Behind the strain wave reducer of a robot's shoulder joint, this part holds the motor in line with it and leads the motor's heat outward; 600 are made a year. From the reducer's flange face backward, it meets the reducer's 67.99 mm spigot to 6.5 mm, a 32 × 4 mm ball bearing from 7 to 11 mm, a bonded stator of 62 mm with end turns from 11.5 to 36.5 mm, its stack from 15 to 33 mm and a lug 11.5 mm wide at the rear, and at 37 mm an end shield with a 62 mm spigot and three M2.5 screws on a 67 mm circle. The reducer's flange is 88 mm across; on its 80 mm circle eight M4 screws end in this part in some joints, in others eight pass through it instead, midway between those places, into a neck bored 72 mm, with a 4 mm dowel, two M3 hold the reducer on beforehand, and the torque reaches 203 N m.

The fits decide the quality of the gearing, so all the bores are turned about one axis, in 6061-T6, which carries heat well.

The reducer's spigot gets a bore of 68 mm and the bearing one of 32.01 mm, each with 0.01 mm of play. A 4 mm wall between reducer and motor holds the bearing. Behind it, the 62 mm stator bore ends on a shoulder 1.5 mm high, which sets the stack's depth.

The flange is 88 mm across and 9 mm thick. It has eight M4 threads and, between them, eight clearance holes, so one piece suits both ways of mounting. Eight screws share the torque at 203 / (8 × 0.04) = 634 N each.

Behind the flange the body is 71.9 mm, a close slide in the neck. Its wall of about 5 mm leaves room for the M2.5 threads. A notch 11.7 mm wide clocks the stator by its lug while the bond cures.

CAD program (FreeCAD, mm):

```python
"""Motor housing L. z = 0 is the reducer's output face; its flange face lies at z = -33, and backward is -z."""

import math
import FreeCAD as App
import Part
from FreeCAD import Vector

THREAD = {2.5: dict(pitch=0.45, clear=2.9), 3: dict(pitch=0.5, clear=3.4), 4: dict(pitch=0.7, clear=4.5)}
SNUG = 0.02
SLIDE = 0.1
CLOSE = 0.01  # play of each of the three fits that centre the wave generator in its reducer
LEAD = 0.5
d, gear, spline, cup = 88, 33, 39.5, 63
bolt, bolts, bolt_pcd, keeper_angles, dowel = 4, 8, 80, (11.25, 146.25), 4
body, stator, stack = 72, 62, 18
HOUSING_FLANGE = 9
END_TURNS = 3.5
BEARING_D = 32
BEARING_W = 4
BEARING_SEAT = BEARING_D + CLOSE
SHIELD_PCD = 67
SHIELD_ANGLES = (30, 150, 270)
MOTOR_SOCKET = (5, 11.5, 9)
MOTOR_ANGLE = 180
PLUG_NOTCH = MOTOR_SOCKET[1] + 2 * SLIDE
# depths behind the output face
race = cup + 5
front_at = spline + 0.5
stator_at = front_at + BEARING_W + 0.5
stack_at = stator_at + END_TURNS
stator_end = stack_at + stack + END_TURNS
shield_at = stator_end + 0.5
clock_angle = keeper_angles[0] + 90  # of the dowel on the fixed side
DOWEL_SLOT = 1

AXIS = Vector(0, 0, 1)


def polar(r, angle):
    return r * math.cos(math.radians(angle)), r * math.sin(math.radians(angle))


def circle_of(pcd, count, start=None):
    """Places on a bolt circle; unless told otherwise they straddle the x axis."""
    return [polar(pcd / 2, (180 / count if start is None else start) + k * 360 / count) for k in range(count)]


def at_angles(pcd, angles):
    return [polar(pcd / 2, a) for a in angles]


def drill(d, z, depth, places, way=-1):
    """Holes along z."""
    return [Part.makeCylinder(d / 2, depth, Vector(x, y, z), Vector(0, 0, way)) for x, y in places]


def core_depth(m, depth):
    return depth + math.ceil(4 * THREAD[m]["pitch"]) / 2


def tap(m, z, depth, places, way=-1):
    """Blind threads, and the core holes that run on under them."""
    return drill(m, z, depth, places, way) + drill(m - THREAD[m]["pitch"], z, core_depth(m, depth), places, way)


def broken(corners):
    """An outline (r, z) in which each corner that has a third number is chamfered by it."""
    points = []
    for before, corner, after in zip(corners[-1:] + corners, corners, corners[1:] + corners[:1]):
        if len(corner) == 2:
            points.append(corner)
            continue
        for other in (before, after):
            share = corner[2] / math.dist(corner[:2], other[:2])
            points.append((corner[0] + (other[0] - corner[0]) * share, corner[1] + (other[1] - corner[1]) * share))
    return points


def turn(corners):
    """Revolves an outline (r, z) about z."""
    points = [Vector(r, 0, z) for r, z in broken(corners)]
    outline = Part.Face(Part.makePolygon(points + points[:1]))
    return outline.revolve(Vector(0, 0, 0), AXIS, 360)


def housing_outline():
    floor, wall, rear = -front_at, -front_at - BEARING_W, -shield_at
    return [(BEARING_SEAT / 2, floor, 0.3), (race / 2, floor), (race / 2, -gear, 0.3),
            (d / 2, -gear, 0.3), (d / 2, -gear - HOUSING_FLANGE, 0.3),
            ((body - SLIDE) / 2, -gear - HOUSING_FLANGE), ((body - SLIDE) / 2, rear, LEAD),
            (stator / 2, rear, LEAD), (stator / 2, -stack_at), (stator / 2 - 1.5, -stack_at, 0.3),
            (stator / 2 - 1.5, wall), (BEARING_SEAT / 2, wall, 0.3)]


def clock_slot(z, depth):
    """The slot for the dowel that clocks a joint; it points to the axis, and leaves the centring to the pilot."""
    r = (dowel + SNUG) / 2
    inner, outer = bolt_pcd / 2 - DOWEL_SLOT / 4, bolt_pcd / 2 + DOWEL_SLOT / 4
    slot = Part.Wire([
        Part.LineSegment(Vector(inner, -r, z), Vector(outer, -r, z)).toShape(),
        Part.Arc(Vector(outer, -r, z), Vector(outer + r, 0, z), Vector(outer, r, z)).toShape(),
        Part.LineSegment(Vector(outer, r, z), Vector(inner, r, z)).toShape(),
        Part.Arc(Vector(inner, r, z), Vector(inner - r, 0, z), Vector(inner, -r, z)).toShape(),
    ])
    return Part.Face(slot).extrude(Vector(0, 0, -depth)).rotated(Vector(0, 0, 0), AXIS, clock_angle)


def notch(angle, start, width, radius, low, high):
    """An open notch from the radius start out through the rim, its inner corners rounded."""
    block = Part.makeBox(20, width, high - low, Vector(start, -width / 2, low))
    corners = [e for e in block.Edges if e.BoundBox.XLength < 0.01 and e.BoundBox.YLength < 0.01]
    return block.makeFillet(radius, corners).rotated(Vector(0, 0, 0), AXIS, angle)


housing = turn(housing_outline())
# some joints are bolted to a neck through every other hole, and dowelled through the flange
cuts = drill(bolt, -gear, HOUSING_FLANGE, circle_of(bolt_pcd, bolts))
cuts += drill(THREAD[bolt]["clear"], -gear, HOUSING_FLANGE, circle_of(bolt_pcd, bolts, 0))
cuts.append(clock_slot(-gear, HOUSING_FLANGE))
cuts += tap(3, -gear, 6, at_angles(bolt_pcd, keeper_angles))
cuts += tap(2.5, -shield_at, 6.5, at_angles(SHIELD_PCD, SHIELD_ANGLES), 1)
cuts.append(notch(MOTOR_ANGLE, stator / 2 - 6, PLUG_NOTCH, 2.5, -shield_at, END_TURNS - shield_at))  # for the stator's lug
for c in cuts:
    housing = housing.cut(c)

result = housing.removeSplitter()
Part.show(result)
```
